In a pneumatic gripper this part links the piston to three jaws at 0°, 120° and 240°: 21 mm of rise moves each jaw 16 mm out, with 7.36 kN up and 7.07 kN down shared between them. Heights start at its seat on the piston, jaws closed: an M14 bolt enters 20 mm from below in a socket 25 mm wide and 2 deep, a wall from Z 23 to 36 guides it in a greased 25.015 mm bore with a lip seal, and above that there is a 50 mm round pocket with three 22 mm wide lobes to radius 57, under a cover at Z 75.5. Each jaw offers, from Z 47 to 65, a sloped groove 6 deep and 22.4 wide behind 8 mm lips 13.4 apart, its floor at radius 38 at Z 54 and leaning in 16 per 21 of height; we need 600 a year.

One piece serves as piston rod and wedge, so no joint lies between the guided shank and the wings. It is turned from 42CrMo4 at about 30 HRC, then milled to a three-armed star. The shank is ground to 24.91 mm, and 0.02 mm of hard chrome makes it 24.95 mm for the seal and bore.

The head is 17.5 mm high. Its wings keep about 7 mm of height in the jaws' lips at both ends of travel, and it stays 0.5 mm clear of pocket floor and cover.

Each wing is 21.6 mm wide, which lets it pass the 22 mm lobes and stops the part turning. It stands on a 9 mm web. The 2 mm root radii ease the bending where the lips pull, and still clear the 13.4 mm throat. A shallow flute across each foot leads the wing on to the lips at assembly. The M14 thread is 24 mm deep for 20 mm of bolt.

The part in CadQuery (millimetres):

```python
"""Cam. Origin at the shank's end; a wing points along +X."""

from math import atan2, cos, degrees, hypot, radians, sin, sqrt, tan
import cadquery as cq

JAW_STROKE = 16
PISTON_STROKE = 21
WEDGE_ANGLE = degrees(atan2(JAW_STROKE, PISTON_STROKE))  # to the axis
JAW_ANGLES = (0, 120, 240)
PLAY = 0.05  # comes off jaws, wings and shank
CHROME = 0.02  # a side on the cam, which is cut so much smaller
BURR, EDGE, LEAD_IN = 0.3, 0.5, 1  # broken edges and lead-ins
RAMP_ANGLE = 20
ROD_D = 25
NOSE_Z = 112
WING_R = 38  # of the outer face at the cam's top
WING_W, WING_T, WEB_W, LIP_T = 21.6, 6, 9, 8  # the pocket's 22 mm lobes clock the wings
WING_OFF = PLAY / 2 + CHROME  # off a wing's outer face and off its back
HOOK_GAP = 0.4  # on each side of the wing, and behind the lips
WING_ROOT, ROOT_GAP = 2, 0.2  # the radius in the web's four roots, and how far the lips stay from it
THROAT_W = WEB_W + 2 * (WING_ROOT + ROOT_GAP)  # between the lips
FOOT_LEAD, FLUTE_D, FLUTE_DEPTH = 1, 10, 0.6  # a flute across each wing's foot is its lead-in on to the lips
PISTON_Z = 17.5
PISTON_H = 21.5
BOLT_D = 14
SOCKET_DEPTH = 2  # centres the shank
CAM_Z = PISTON_Z + PISTON_H - SOCKET_DEPTH
CAM_TOP_Z = NOSE_Z - PISTON_STROKE
CAM_H = CAM_TOP_Z - CAM_Z
CAM_D, CAM_HEAD_H, CAM_HUB_D, CAM_FILLET = 98, 17.5, 42, 8.5
CAM_LEAD = 0.8  # leads hub and wings into pocket, lobes and grooves
SHANK_D, SHANK_L = ROD_D - PLAY - 2 * CHROME, CAM_H - CAM_HEAD_H
HEEL_R = WING_R + CAM_HEAD_H * tan(radians(WEDGE_ANGLE)) - (WING_T - WING_OFF) / cos(radians(WEDGE_ANGLE))  # a wing's back meets its foot
FLUTE_R = HEEL_R + FOOT_LEAD - sqrt(FLUTE_DEPTH * (FLUTE_D - FLUTE_DEPTH))
UNDERCUT_D, UNDERCUT_W = 24.2, 2  # run-out for the grinding wheel
CAM_THREAD_DEPTH, CAM_CORE_D, CAM_CORE_DEPTH = 24, 12, 28


def polar(r, angle, z=0):
    return (r * cos(radians(angle)), r * sin(radians(angle)), z)


def turned(section):
    """A solid of revolution about Z from its half section (r, z)."""
    return cq.Workplane("XZ").polyline(section).close().revolve(360, (0, 0, 0), (0, 1, 0))


def wedge_plane(r, z, angle=0):
    """Square to the wedge's slope through (r, z): x runs across the hook, y inward from the wing's outer face."""
    return cq.Plane(origin=polar(r, angle, z), xDir=polar(1, angle + 90), normal=polar(-JAW_STROKE, angle, PISTON_STROKE))


def cam_shank():
    """The cam's turned outside (r, z), from the shank's end up to the head's rim."""
    shank = SHANK_D / 2
    return [(shank - BURR, 0), (shank, BURR / tan(radians(RAMP_ANGLE))), (shank, SHANK_L - UNDERCUT_W), (UNDERCUT_D / 2, SHANK_L - UNDERCUT_W),
            (UNDERCUT_D / 2, SHANK_L), (CAM_D / 2 - EDGE, SHANK_L), (CAM_D / 2, SHANK_L + EDGE), (CAM_D / 2, CAM_H)]


blank = turned([(0, 0), *cam_shank(), (0, CAM_H)])

# Hub with three arms and a lead-in round their underside, out of a turned blank
cam = cq.Workplane("XY", origin=(0, 0, SHANK_L)).circle(CAM_HUB_D / 2).extrude(CAM_HEAD_H)
arm = cq.Workplane("XY", origin=(0, 0, SHANK_L)).box(CAM_D, WING_W, CAM_HEAD_H, centered=(False, True, False))
for angle in JAW_ANGLES:
    cam = cam.union(arm.rotate((0, 0, 0), (0, 0, 1), angle))
cam = (
    cam.edges("|Z")
    .filter(lambda e: hypot(e.Center().x, e.Center().y) < CAM_HUB_D)
    .fillet(CAM_FILLET)
    .faces("<Z")
    .edges()
    .chamfer(CAM_LEAD)
    .union(cq.Workplane("XY").circle(ROD_D / 2 + LEAD_IN).extrude(SHANK_L))
    .intersect(blank)
)

# A shallow flute across each foot leads the wing's back on to the jaw's lips
flute = (
    cq.Workplane("XZ", origin=(FLUTE_R, 0, SHANK_L + FLUTE_DEPTH - FLUTE_D / 2))
    .circle(FLUTE_D / 2)
    .extrude(WING_W, both=True)
)
for angle in JAW_ANGLES:
    cam = cam.cut(flute.rotate((0, 0, 0), (0, 0, 1), angle))

# Each arm ends in a sloped wing on a web with rounded roots
waste_top = WING_T + LIP_T + HOOK_GAP
wing_front, wing_back = WING_OFF, WING_T - WING_OFF
wing_side = WING_W / 2 + 1
waste = (
    cq.Sketch()
    .polygon([
        (-CAM_HUB_D / 2, waste_top - CAM_HUB_D),
        (CAM_HUB_D / 2, waste_top - CAM_HUB_D),
        (CAM_HUB_D / 2, waste_top),
        (WEB_W / 2, waste_top),
        (WEB_W / 2, wing_back),
        (wing_side, wing_back),
        (wing_side, wing_front),
        (-wing_side, wing_front),
        (-wing_side, wing_back),
        (-WEB_W / 2, wing_back),
        (-WEB_W / 2, waste_top),
        (-CAM_HUB_D / 2, waste_top),
        (-CAM_HUB_D / 2, waste_top - CAM_HUB_D),
    ])
    .vertices(cq.selectors.BoxSelector((-THROAT_W / 2, -CAM_HUB_D, -1), (THROAT_W / 2, CAM_HUB_D, 1)))
    .fillet(WING_ROOT)
    .reset()
)
for angle in JAW_ANGLES:
    cam = cam.cut(
        cq.Workplane(wedge_plane(WING_R, CAM_H, angle)).placeSketch(waste).extrude(2 * CAM_HEAD_H, both=True)
    )

# Thread for the piston bolt
cam = (
    cam.faces("<Z")
    .workplane(origin=(0, 0, 0))
    .cskHole(BOLT_D, BOLT_D + 2 * EDGE, 90, CAM_THREAD_DEPTH)
    .faces("<Z")
    .workplane(origin=(0, 0, 0))
    .hole(CAM_CORE_D, CAM_CORE_DEPTH)
)

result = cam
```
